Live 208 V terminals in an etch module's breaker box need a removable front that leaves the breakers' levers within reach. With y back and z up from the floor under the chamber, the box's open front spans y -460 to 150 and z 120 to 840, and a low box continues it to y -680, up to z 445, with a heater controller on top that must stay in free air; M4 threads wait at y -664, z 300, y 134, z 200 and y -150, z 824. Two breaker rows, each with a raised front 297.5 x 45, are centred at y -428, z 338 and y -50, z 530, the cover's earth wire ends behind it at y -420, z 200, the devices inside give off heat, the mains cable rises from the floor 73 mm behind the cover's plane to enter the low box from below at y -650, and 360 covers a year go to clean rooms.

Fingers must not reach a terminal, so each breaker row gets a window of 300 x 47.5, which is 1.25 larger all round than the breakers' front and still stops a 12 mm finger. A gap of 0.25 would be too tight: paint takes about 0.08 of it at each edge, and ordinary tolerances let the rows, 378 apart along y, stand 0.5 off, so the cover could jam on them. The panel is 1.9 mm DC01, laser cut. Steel takes a welded earth stud, which stays free of paint. It is a bought M6 stud on the panel's back at y -420, z 200, where the earth wire ends; like the rivets, it isn't drawn in the program.

The outline steps down at y -460 and leaves the heater controller in free air. Below the low box the sheet goes on as a skirt to 12 above the floor, in front of the mains cable. At its front end the skirt folds back by 58 and covers that corner too. This is the only fold.

Heat leaves through 54 holes of 6 mm and four slots of 4 x 130. Three M4 screws hold the panel, which weighs about 8 kg. Three points also seat on the box without forcing the sheet.

Seam, lamps and socket are only engraved, 0.3 deep, so they open no way in.

CAD program (CadQuery, mm):

```python
"""Breaker cover."""

import cadquery as cq


def series(first, pitch, count):
    return [first + pitch * k for k in range(count)]


def staggered(us, vs):
    """A field of places in which every second line is shifted by half a pitch."""
    return [(u + (us[1] - us[0]) / 2 * (j % 2), v) for u in us for j, v in enumerate(vs)]


SHEET, BEND, ALLOY_BEND = 1.9, 1, 2  # covers and cabinets, and their inside radius in mild steel and in aluminium or stainless
FOLD = SHEET + ALLOY_BEND
ENGRAVED, SEAM_W = 0.3, 1  # depth and width of a seam that the laser engraves
CLEAR = {4: 4.5}
PLINTH_Z = (25, 120)
AC_FACE = -441
AC_TALL = ((AC_FACE, -315), (-460, 150), (PLINTH_Z[1], 840))
AC_LOW = ((AC_FACE, -275), (-680, -460), (PLINTH_Z[1], 445))
AC_COVER_SCREWS = [(-664, 300), (134, 200), (-150, 824)]
AC_RIVETS = [(30, 738), (-108, 738), (-145, 764), (-245, 736), (-266, 678), (-305, 431), (-456, 431), (-660, 431), (-284, 34), (-640, 34), *[(y, 138) for y in series(0, -152, 4)]]
SKIRT_Y, SKIRT_Z, SKIRT_RETURN, AC_SEAM_Y, AC_SEAM_TOP = -272, 12, -385, -291, 755
AC_VENTS, AC_SLOTS, AC_SLOT_Z = staggered(series(-232, -12, 3), series(455, 12, 18)), (-72, -80, -97, -105), (255, 385)
AC_LAMPS, AC_LAMP_Z, AC_SOCKET, SKIRT_WINDOWS = series(-155, -20, 5), 423, ((-52, -16), (364, 376)), [((-425, -385), (76, 94)), ((-455, -390), (44, 58))]
BREAKER_ROWS = [(-428, 338), (-50, 530)]
POLES, POLE_W, BREAKER_NOSE = 17, 17.5, 45  # DIN modules
WINDOW_GAP = 1.25  # all round a breaker row's front, for paint and the rows' scatter

(front, step), rear, (floor, top), low, seam = AC_LOW[1], AC_TALL[1][1], AC_TALL[2], AC_LOW[2][1], AC_SEAM_Y
outside = AC_FACE - SHEET
wall = cq.Workplane("YZ", origin=(outside, 0, 0))

# The sheet, with its outer corners rounded
rounded = [(SKIRT_Y, SKIRT_Z), (rear, floor), (rear, top), (step, top), (front, low)]
cover = (
    wall.polyline([(front, SKIRT_Z), (SKIRT_Y, SKIRT_Z), (SKIRT_Y, floor), (rear, floor), (rear, top), (step, top), (step, low), (front, low)])
    .close()
    .extrude(SHEET)
    .edges("|X")
    .filter(lambda e: (round(e.Center().y), round(e.Center().z)) in rounded)
    .fillet(3)
)

# A short flange on the skirt's front edge, with a relief above it
relief = wall.moveTo(front, SKIRT_Z).rect(FOLD + 1, floor - 8 - SKIRT_Z, centered=False).extrude(SHEET)
tab = (
    cq.Workplane("XY", origin=(0, 0, SKIRT_Z))
    .moveTo(outside, front + 10)
    .lineTo(outside, front + BEND + SHEET)
    .tangentArcPoint((BEND + SHEET, -BEND - SHEET))
    .lineTo(SKIRT_RETURN, front)
    .lineTo(SKIRT_RETURN, front + SHEET)
    .lineTo(AC_FACE + BEND, front + SHEET)
    .tangentArcPoint((-BEND, BEND))
    .lineTo(AC_FACE, front + 10)
    .close()
    .extrude(floor - 10 - SKIRT_Z)
)
cover = cover.cut(relief).union(tab)

# Breaker windows
cover = cover.cut(wall.pushPoints(BREAKER_ROWS).rect(POLES * POLE_W + 2 * WINDOW_GAP, BREAKER_NOSE + 2 * WINDOW_GAP).extrude(SHEET))

# The rivets themselves aren't drawn, nor is the bought M6 earth stud, welded on the back at y -420, z 200.
cover = cover.cut(wall.pushPoints(AC_RIVETS).circle(5 / 2).extrude(SHEET))

# Engraved seam
cover = cover.cut(
    wall.polyline([(step + 15, low), (seam, low), (seam, AC_SEAM_TOP), (seam - SEAM_W, AC_SEAM_TOP), (seam - SEAM_W, low + SEAM_W), (step + 15, low + SEAM_W)])
    .close()
    .extrude(ENGRAVED)
)

# Vents, slots and skirt windows
cover = cover.cut(wall.pushPoints(AC_VENTS).circle(6 / 2).extrude(SHEET))
cover = cover.cut(
    wall.pushPoints([(y, sum(AC_SLOT_Z) / 2) for y in AC_SLOTS])
    .rect(4, AC_SLOT_Z[1] - AC_SLOT_Z[0])
    .extrude(SHEET)
)
for (y0, y1), (z0, z1) in SKIRT_WINDOWS:
    cover = cover.cut(wall.moveTo(y0, z0).rect(y1 - y0, z1 - z0, centered=False).extrude(SHEET))

# Engraved outlines of the lamps and the socket
cover = cover.cut(
    wall.pushPoints([(y, AC_LAMP_Z) for y in AC_LAMPS])
    .circle(12 / 2)
    .circle(12 / 2 - SEAM_W)
    .extrude(ENGRAVED)
)
(y0, y1), (z0, z1) = AC_SOCKET
cover = cover.cut(
    wall.pushPoints([((y0 + y1) / 2, (z0 + z1) / 2)])
    .rect(y1 - y0, z1 - z0)
    .rect(y1 - y0 - 2 * SEAM_W, z1 - z0 - 2 * SEAM_W)
    .extrude(ENGRAVED)
)

# Screw holes
cover = cover.cut(wall.pushPoints(AC_COVER_SCREWS).circle(CLEAR[4] / 2).extrude(SHEET))

result = cover
```
